A hoist hangs from two cross tubes at the top of a welded cage. This part props a cross tube near its middle from a side hoop lower down. Measured from the hoop's axis, the point to reach on the cross tube's axis is 73 mm inboard along the machine, 212.5 mm across it and 110 mm up. Both neighbours are 25 mm round tube; the cross tube is level and runs across the machine, while the hoop leans 9.4° from vertical, inward towards the top. With 125 kg on the hook the worse cross tube carries 732 N at mid-span, half of which may come down each of its two props. A 9 mm cable is tied along one of the parts. The yearly need is 300, for outdoor use.

A prop between two fixed points works in compression, so a straight tube is enough. The distance between the axes is 250 mm, of which 110 mm is height. Half of 732 N is 366 N, and along the slope that becomes 366 x 250 / 110 = 832 N.

A 16 mm tube with a 1 mm wall has 47 mm² of steel, so the stress is only 18 MPa. Buckling is further off still: pinned at both ends, this length stands about 44 kN by Euler, more than the steel itself. I choose S355 tube.

Both ends are notched to 25 mm so that they wrap round the neighbours and can be welded all round. The hoop leans and the strut runs in three directions, so each notch has its own angle. The horns need no land: a 16 mm tube on a 25 mm one doesn't run out to a knife edge, as a tube on its equal does. Along the strut, the notches end the horns about 10 mm short of the hoop's axis and 11 mm short of the cross tube's, and the sharpest edge, at the cross tube, is about 31°. The program first stops the tube 3 mm short of each axis, but the notches cut deeper than that.

The model, in CadQuery:

```python
"""Right strut. The origin is on the hoop's axis, and z runs along the strut to the cross tube's axis, not up the machine."""

import math
import cadquery as cq

Y = cq.Vector(0, 1, 0)


def tan(degrees):
    return math.tan(math.radians(degrees))


ROUND = 25
THIN = 16
SQUARE = 25
LIGHT_WALL = 1
HORN_LAND = 3  # how far a notched end stops short of its mate's axis; on this part the notches cut deeper
INSIDE = 255
SIDE = INSIDE + SQUARE / 2
CAGE_Z, CAGE_X, CROSS_X = 1665, 202, 147
CAGE_LEAN = 9.4
STRUT_Z = 1555  # height at which the strut meets the hoop
NOTCH_REACH = 60  # each way along the mate's axis, well clear of the strut

# The centre line and the hoop's direction, in the machine's frame
start = cq.Vector(CAGE_X + (CAGE_Z - STRUT_Z) * tan(CAGE_LEAN), -SIDE, STRUT_Z)
end = cq.Vector(CROSS_X, -55, CAGE_Z)
hoop_way = cq.Vector(tan(CAGE_LEAN), 0, -1).normalized()

length = (end - start).Length
plane = cq.Plane(start, None, (end - start).normalized())


def local(vector):
    """A direction of the machine's frame, in the strut's own frame."""
    return cq.Vector(vector.dot(plane.xDir), vector.dot(plane.yDir), vector.dot(plane.zDir))


result = (
    cq.Workplane("XY", origin=(0, 0, HORN_LAND))
    .circle(THIN / 2)
    .circle(THIN / 2 - LIGHT_WALL)
    .extrude(length - 2 * HORN_LAND)
)

# Notches for the hoop and the cross tube
for z, axis in ((0, hoop_way), (length, Y)):
    notch = (
        cq.Workplane(cq.Plane(cq.Vector(0, 0, z), None, local(axis)))
        .transformed(rotate=(0, 0, 37))
        .circle(ROUND / 2 + 0.01)
        .extrude(NOTCH_REACH, both=True)
    )
    result = result.cut(notch)
```
